A square steel slide telescopes inside a square arm on an outdoor lifting attachment. Eight pads on each slide keep the two apart. Requirements for the pad:

- Slide: 110 mm square outside, 4 mm wall, flat for 94 mm between its corners. Each pad has a 25 mm round seat through the wall.
- Arm: 130 mm square inside. One side has a weld seam down its middle, along the whole length, up to 14 mm wide and 2 mm high.
- Shims of 0 to 4 mm, normally 2, go under the pad.
- Up to 13.6 kN on one pad, 300 mm of travel, 60 mm/s, no regular greasing.
- The pad goes in from outside and is trapped once the slide is in the arm.
- A hydraulic cylinder lies inside the slide. The eye of its rod, 100 mm wide, goes in past the first four seats and needs them empty.
- One pattern for all four sides; 1,600 a year.

There is 10 mm between slide and arm on each side. A 7.5 mm pad on a 2 mm shim leaves 0.5 mm to run. PA6 slides on painted or bare steel without regular grease and is quickly turned from rod.

I make the disc 94 mm in diameter, the full flat of the slide, so that it also bears close to the stiff corners. After the edge chamfer and the groove about 4,900 mm² remains, and 13.6 kN presses with 2.8 MPa.

The spigot is 25.09 mm in diameter, a light press that only has to hold until the arm closes over the pad. It is 8 mm long, so it still reaches through the 4 mm wall on the thickest shim pack. A groove 16 wide and 2.5 deep clears the weld seam. Every pad has it, which keeps to one pattern.

The model, in build123d:

```python
"""Slide pad."""

from functools import cache
from build123d import *

THICKEST_PACK = 4
SLIDE_WALL = 4
BUTTON_D = 94
BUTTON_T = 7.5
BUTTON_HOLE = 25
SPIGOT_L = SLIDE_WALL + THICKEST_PACK
SEAM_GROOVE = (16, 2.5)  # clears the weld bead inside the arm tube
HANG = (Align.CENTER, Align.CENTER, Align.MAX)


def turned(*profile):
    """Revolves the points (r, z) about z."""
    with BuildSketch(Plane.XZ) as section:
        with BuildLine():
            Polyline(*profile, close=True)
        make_face()
    revolve(section.sketch, Axis.Z)


BUTTON_PROFILE = [(0, BUTTON_T), (BUTTON_D / 2 - 2, BUTTON_T), (BUTTON_D / 2, BUTTON_T - 2), (BUTTON_D / 2, 0), (BUTTON_HOLE / 2 + 0.045, 0),
                  (BUTTON_HOLE / 2 + 0.045, 1 - SPIGOT_L), (BUTTON_HOLE / 2 - 0.5, -SPIGOT_L), (0, -SPIGOT_L)]


@cache
def make_slide_pad():
    """It is pressed in with its groove along the slide, once the cylinder's eye has passed its seat."""
    with BuildPart() as part:
        turned(*BUTTON_PROFILE)
        with Locations((0, 0, BUTTON_T)):
            Box(BUTTON_D, *SEAM_GROOVE, align=HANG, mode=Mode.SUBTRACT)
    return part.part


result = make_slide_pad()
```
